- The common axle on which both legs of a walking toy robot swing.
- Datum: middle of the rod; x along it.
- A gearbox carries it in 4.15 mm bores, whose bosses end at x ±20.1.
- Each leg has a 4.15 mm bore from x 20.3 to 47.7 on its side. The legs must not wander outward by more than 0.5 mm.
- The body's inner walls are at x ±54.
- The legs swing ±8.3° against each other, once a second.
- Worst load: a child pushes one foot while the drive is at dead centre. That puts 280 N across the rod at x 34, and it must not stay bent.
- It goes in from one side, through the legs and the gearbox, when these are finished.
- 100,000 a year.

Bending decides this part. The load acts 13.9 mm outside the gearbox boss, so the moment is 280 × 13.9 = 3,900 N·mm. At 4 mm diameter that gives 620 MPa. Soft wire would stay bent, so I take 23MnB4 bolt steel and harden it, which should bring its yield to about 900 MPa. The bores ask for 4 mm anyway, and leave 0.15 mm for running.

With a clip at each end it can go in from either side. It is cut from wire on the heading line, with both ends chamfered to find the bores. A groove near each end, 3.2 mm across and 0.65 mm wide, takes a standard E-clip. The grooves begin at x ±47.7, level with the legs' outer faces. They lie outside the load, where the rod carries no bending, so they don't weaken it.

The legs' wander sets the place of the grooves. Nothing holds the rod itself along x, so a leg that is pushed outward takes it along until the other leg meets the gearbox. Each clip has 0.05 mm in its groove, and the other leg has 0.2 mm to the boss. A further 0.2 mm between each leg and its clip would make that 0.25 + 0.25 + 0.2 = 0.7 mm, which is 0.2 mm over the limit. Without it, a leg can wander by 0.05 + 0.05 + 0.2 = 0.3 mm, and the legs still run free, with 0.2 mm each to the gearbox.

With 2.7 mm beyond the start of each groove it is 100.8 mm long and clears the walls. Zinc plating keeps off rust.

The model, in CadQuery:

```python
"""Hip rod. It is drawn along z, from one end at z = 0 to the other at z = -100.8; the brief's x is z + 50.4."""

import cadquery as cq

MAIN_D = 4.0
CLIP_GROOVE = 3.2
CLIP_T = 0.6
CLIP_PLAY = 0.05
LEG_X = 34
HIP_EYE_H = 13.8
HIP_CLIP = LEG_X + HIP_EYE_H - 0.1  # level with the leg's outer face: the legs' only play is at the gearbox and in the grooves
ROD_END = 2.7


def clip_groove(half, x):
    """A groove that begins at x and runs outward, on a shaft whose top lies at x = half."""
    return (
        cq.Workplane("XY", origin=(0, 0, x - half))
        .circle(MAIN_D)
        .circle(CLIP_GROOVE / 2)
        .extrude((CLIP_T + CLIP_PLAY) * (1 if x > 0 else -1))
    )


def rod(clip):
    """A rod with a clip at each end."""
    half = clip + ROD_END
    pin = cq.Workplane("XY").circle(MAIN_D / 2).extrude(-2 * half).faces("|Z").edges().chamfer(0.3)
    for s in (1, -1):
        pin = pin.cut(clip_groove(half, s * clip))
    return pin


result = rod(HIP_CLIP)
```
